A spray drone's frame has two flat plates 57.15 mm apart, and this member ties them together across the aircraft, between two side beams whose inner faces are 345.9 mm apart. Measured from the middle of its length, upright pillars of 7.94 mm diameter and 57.05 mm length pass through it at 0 and ±100 mm, each taking a screw from both plates, and cable bushes for 38 mm openings, 19 mm long, sit at ±146 mm, halfway up, so that plugs and battery leads can pass fore and aft. It carries half of a 25 kg load, doubled for a hard landing, which makes 250 N at mid-span; it works outdoors in spray, and 600 are needed a year.

The member has to fill a fixed height, carry little load and let large plugs through, so a length of standard box tube does the job with a saw and a drill. I use 57.15 x 19.05 x 1.6 mm aluminium 6063-T6, anodised against the spray.

It is 345.3 mm long, which leaves 0.3 mm at each side beam. The upright holes are 8.1 mm, so the pillars locate the tube with 0.16 mm of play. At its nominal height the tube is 0.1 mm taller than the pillars: the plates grip it first, and then the pillars stop the screws from crushing it. Extruded tube varies in height by a few tenths of a millimetre, though, so a low one would lie loose between the plates and a high one would be squeezed too far. Each batch of tube must therefore be measured, and its pillars cut 0.1 mm shorter than the tube.

The 38 mm cable openings leave 9.6 mm of tube above and below. At the middle hole the bending moment is 250 N x 346 mm / 4 = 21.6 N m, which gives about 9 MPa, so the thin wall is ample.

The part in OpenSCAD (millimetres):

```openscad
// Cross member.

$fn = 96;
eps = 0.01;

BOX_H = 57.15;
BOX_W = 19.05;
BOX_WALL = 1.6;
FRAME_HALF = 192;
CROSS_BOLTS = [-100, 0, 100];
CROSS_HALF = FRAME_HALF - BOX_W - 0.3;
CABLE_WAYS = [-146, 146];
CABLE_WAY_D = 38;  // an XT120 plug passes, and so do the battery leads' lugs
SLEEVE_HOLE = 8.1;

// A length of the frame's box tube along X, with upright holes for the tapped sleeves.
module box_tube(half, bolts) {
    difference() {
        rotate([90, 0, 90])
            linear_extrude(2 * half, center = true)
                difference() {
                    square([BOX_W, BOX_H], center = true);
                    square([BOX_W - 2 * BOX_WALL, BOX_H - 2 * BOX_WALL], center = true);
                }
        for (x = bolts)
            translate([x, 0, 0])
                cylinder(d = SLEEVE_HOLE, h = BOX_H + 2 * eps, center = true);
    }
}

difference() {
    box_tube(CROSS_HALF, CROSS_BOLTS);
    for (x = CABLE_WAYS)
        translate([x, 0, 0])
            rotate([90, 0, 0])
                cylinder(d = CABLE_WAY_D, h = BOX_W + 2 * eps, center = true);
}
```
